Shirts are pulled over this board and printed on it by hand. Positions are from the middle of its rear edge.

- It must slip into a shirt 500 mm wide laid flat and measure at least 400 x 500 mm overall, including a narrow front end that enters a collar opening 120 mm wide.
- The shirt's path under the board and its support takes about 490 mm of the girth.
- A steel bracket, 240 mm wide, supports it from 100 to 480 mm; from 425 mm on it narrows, to 110 mm at its front end. Six 4 mm wood screws come up through the bracket and reach 9.5 mm into the board: 105 mm to either side, at 115, 265 and 415 mm.
- The squeegee presses with 100 N, at worst on a front corner.
- The printer needs to see where a shirt's centre lies.
- The face is wiped with a damp cloth.
- 8,000 a year.

Girth limits the width: 1,000 mm less 490 mm leaves 510 mm for the top and both edges. A board 450 mm wide and 12 mm thick uses 474 mm. It is 550 mm long, and its neck narrows to 78 mm to enter the collar.

White-faced MDF is flat, cheap and easy to wipe. At 12 mm, a strip 200 mm wide that overhangs the bracket by 105 mm sinks about 0.45 mm under 100 N. A front corner has board on only one side of the load; taken as a strip 100 mm wide, it sinks about 0.9 mm, at a bending stress of some 4 MPa, which MDF bears easily. Its edges are bare and can swell if soaked, which I accept in a part that is replaced when worn.

A router cuts the outline. The only inside corners, where the neck begins, have a 75 mm radius, far larger than a cutter. A 1 mm chamfer round the top keeps cloth from catching.

The pilot holes are 2.8 mm wide and 10 mm deep, which leaves 2 mm under the printing face. Two centre lines are scored only 0.1 mm deep and filled with ink, so they do not show in the print.

The model, in OpenSCAD:

```openscad
// Platen. White-faced board; the printing face is z = 0.

$fn = 96;

PLATEN_W = 450;
PLATEN_L = 550;
PLATEN_T = 12;
PLATEN_EDGE = 1;
PLATEN_HALF = [[PLATEN_W / 2, 0, 10], [PLATEN_W / 2, -452, 45], [48, -482, 75], [39, -PLATEN_L, 5]]; // x, y, radius
MARK_DEEP = 0.1; // hairlines that centre the shirt, scored in the facing and filled flush with two-pack ink
MARK_MARGIN = 20;
BRACKET_Y = -290;
BOARD_SCREWS = [for (x = [-105, 105], y = [-125, 25, 175]) [x, y]];
PILOT_D = 2.8;
PILOT_DEEP = 10;
ARC_STEPS = 32; // facets in each rounded corner
eps = 0.01;

MARKS = [[[0, -MARK_MARGIN], [0, MARK_MARGIN - PLATEN_L]],
         [[MARK_MARGIN - PLATEN_W / 2, -PLATEN_L / 2], [PLATEN_W / 2 - MARK_MARGIN, -PLATEN_L / 2]]];

function mirrored(half) =
    concat(half, [for (i = [len(half) - 1 : -1 : 0]) [-half[i][0], half[i][1], half[i][2]]]);

function xy(c) = [c[0], c[1]];
function unit(v) = v / norm(v);

// Points of the arc that rounds corner p between its neighbours a and b, on a clockwise outline
function corner_arc(a, p, b, r, inset) =
    let (
        u = unit(a - p),
        v = unit(b - p),
        w = unit(u + v),
        half_angle = asin(norm(u - v) / 2),
        centre = p + w * r / sin(half_angle),
        side = cross(u, v) > 0 ? 1 : -1, // 1 for an outer corner, -1 for an inner one
        middle = atan2(-w[1], -w[0]),
        sweep = 180 - 2 * half_angle
    )
    [for (i = [0 : ARC_STEPS])
        let (t = middle + side * sweep * (0.5 - i / ARC_STEPS))
        centre + (r - side * inset) * [cos(t), sin(t)]];

function outline(corners, inset = 0) =
    let (n = len(corners))
    [for (i = [0 : n - 1])
        each corner_arc(xy(corners[(i + n - 1) % n]), xy(corners[i]), xy(corners[(i + 1) % n]),
                        corners[i][2], inset)];

// Board with its top edge chamfered all round
module board() {
    corners = mirrored(PLATEN_HALF);
    full = outline(corners);
    top = outline(corners, PLATEN_EDGE);
    n = len(full);
    polyhedron(
        points = concat(
            [for (p = full) [p[0], p[1], -PLATEN_T]],
            [for (p = full) [p[0], p[1], -PLATEN_EDGE]],
            [for (p = top) [p[0], p[1], 0]]),
        faces = concat(
            [[for (i = [n - 1 : -1 : 0]) i]],
            [for (k = [0, n], i = [0 : n - 1])
                let (j = (i + 1) % n)
                each [[k + i, k + j, k + n + j], [k + i, k + n + j, k + n + i]]],
            [[for (i = [0 : n - 1]) 2 * n + i]]),
        convexity = 4);
}

module mark(start, end) {
    run = end - start;
    translate([start[0], start[1], 0])
        rotate([90, 0, 90 + atan2(run[1], run[0])])
            linear_extrude(norm(run))
                polygon([[0, -MARK_DEEP], [MARK_DEEP + eps, eps], [-MARK_DEEP - eps, eps]]);
}

difference() {
    board();
    for (m = MARKS)
        mark(m[0], m[1]);
    for (s = BOARD_SCREWS)
        translate([s[0], BRACKET_Y + s[1], -PLATEN_T - eps])
            cylinder(d = PILOT_D, h = PILOT_DEEP + eps);
}
```
